- Carries wheel and brake disc on a driven stub shaft. 480 a year.
- Datum: the outer face of the bearing's inner ring, which the part clamps. For the first 5 mm it runs inside a 48 mm opening.
- Stub: 26 mm spline, 16 teeth, 1.4 mm deep; an M20 thread begins 42 mm out. The nut's flange is 42 mm across, and a socket must reach it.
- Brake disc: outer face at 18 mm, 3.5 mm thick, 50.3 mm bore, four bolts M8 on a 68 mm circle with 10 mm shoulders.
- Wheel: inner face at 48 mm, 80.4 mm bore, four studs on a 110 mm circle. The studs press into 12 mm holes from behind; their heads are 17 mm across.
- Torque: 655 N m at the limit of grip, 510 in braking.
- Mud and salt.

The main interfaces are round and on one axis, so I turn the part from C45 in two set-ups, broach the spline and plate it with zinc.

From the bearing outward it steps up: a 40 mm nose that clears the opening by 4 mm all round, a 50 mm pilot for the brake disc, an 88 mm body, a 136 x 10 mm flange and an 80 mm pilot for the wheel. The body is as large as the stud heads allow, with 2.5 mm between them, and leaves 5 mm of wall outside the disc bolts' shoulders.

The nut sits at 44 mm in a 60 mm recess, which gives the socket 9 mm around its flange. About 40 mm of spline engages: 655 N m make 53 kN on 16 × 1.4 × 40 mm², or 59 MPa.

The disc bolts' shoulders enter 5 mm deep seats in the body, so they carry the braking in shear and spare the threads.

The model, in CadQuery:

```python
"""Hub. z runs outward; the brief's datum, the bearing's face, lies at z = 74 (HUB_Z0)."""

import math
import cadquery as cq

HUB_FACE = 122
STUD_R, STUD_D, PILOT_D, RECESS_D = 55, 12, 80, 60  # ATV wheel face 4 x 110, studs M10 x 1.25
BEARING_W = 32
BEARING_Z = 42
HUB_Z0 = BEARING_Z + BEARING_W
HUB_NOSE_D, HUB_BODY_D, HUB_FLANGE_D, HUB_FLANGE_T, HUB_END, NUT_SEAT = 40, 88, 136, 10, 130, 118
BRAKE_SEAT = 92
BRAKE_PILOT_D = 50
BRAKE_SCREW_R = 34
BRAKE_THREAD = 19
DISC_BOLT_D = 10
DISC_BOLT_SEAT = 5
AXLE_SPLINE = 26
SPLINE_TEETH = 16
SPLINE_PLAY = 0.04


def sin(degrees):
    return math.sin(math.radians(degrees))


def cos(degrees):
    return math.cos(math.radians(degrees))


def polar(r, angle):
    return r * cos(angle), r * sin(angle)


def spline_points(d, play=0.0):
    return [polar(d / 2 + play - 1.4 * (k % 4 > 1), 360 / SPLINE_TEETH * (k // 4 + (-0.14, 0.14, 0.36, 0.64)[k % 4])) for k in range(4 * SPLINE_TEETH)]


def drill(r, start, d, depth, z):
    """Four holes on a circle of radius r, upward from z."""
    return cq.Workplane("XY", origin=(0, 0, z)).polarArray(r, start, 360, 4).circle(d / 2).extrude(depth)


def turn(profile):
    """A body of revolution about z, from (radius, z) points."""
    return cq.Workplane("XZ").polyline(profile).close().revolve(360, (0, 0, 0), (0, 1, 0))


def bore_lead(z, back, r0, r1):
    """A lead-in cone in a bore's mouth: from radius r0 at z to r1 at z + back."""
    return turn([(0, z), (r0, z), (r1, z + back), (0, z + back)])


FLANGE_Z = HUB_FACE - HUB_FLANGE_T
HUB_BACK = [(HUB_NOSE_D / 2 - 0.5, HUB_Z0), (HUB_NOSE_D / 2, HUB_Z0 + 0.5), (HUB_NOSE_D / 2, 84), (BRAKE_PILOT_D / 2 - 0.5, 84), (BRAKE_PILOT_D / 2, 84.5), (BRAKE_PILOT_D / 2, BRAKE_SEAT),
            (HUB_BODY_D / 2, BRAKE_SEAT), (HUB_BODY_D / 2, FLANGE_Z), (HUB_FLANGE_D / 2, FLANGE_Z)]
HUB_FRONT = [(PILOT_D / 2 - 1, HUB_END), (PILOT_D / 2, HUB_END - 1), (PILOT_D / 2, HUB_FACE), (HUB_FLANGE_D / 2, HUB_FACE)]
HUB_RECESS = [(RECESS_D / 2, HUB_END), (RECESS_D / 2, NUT_SEAT), (10, NUT_SEAT)]
HUB_LEAD = (AXLE_SPLINE / 2 + 0.5, AXLE_SPLINE / 2 - 1.5)

result = (
    turn([(10, HUB_Z0), *HUB_BACK, *HUB_FRONT[::-1], *HUB_RECESS])
    .cut(cq.Workplane("XY").polyline(spline_points(AXLE_SPLINE, SPLINE_PLAY)).close().extrude(HUB_END))
    .cut(bore_lead(HUB_Z0, 2, *HUB_LEAD))
    .cut(drill(STUD_R, 0, STUD_D, HUB_FLANGE_T, FLANGE_Z))
    .cut(drill(BRAKE_SCREW_R, 45, DISC_BOLT_D, DISC_BOLT_SEAT, BRAKE_SEAT))
    .cut(drill(BRAKE_SCREW_R, 45, 8, BRAKE_THREAD, BRAKE_SEAT))
    .cut(drill(BRAKE_SCREW_R, 45, 6.8, BRAKE_THREAD + 4, BRAKE_SEAT))
)
```
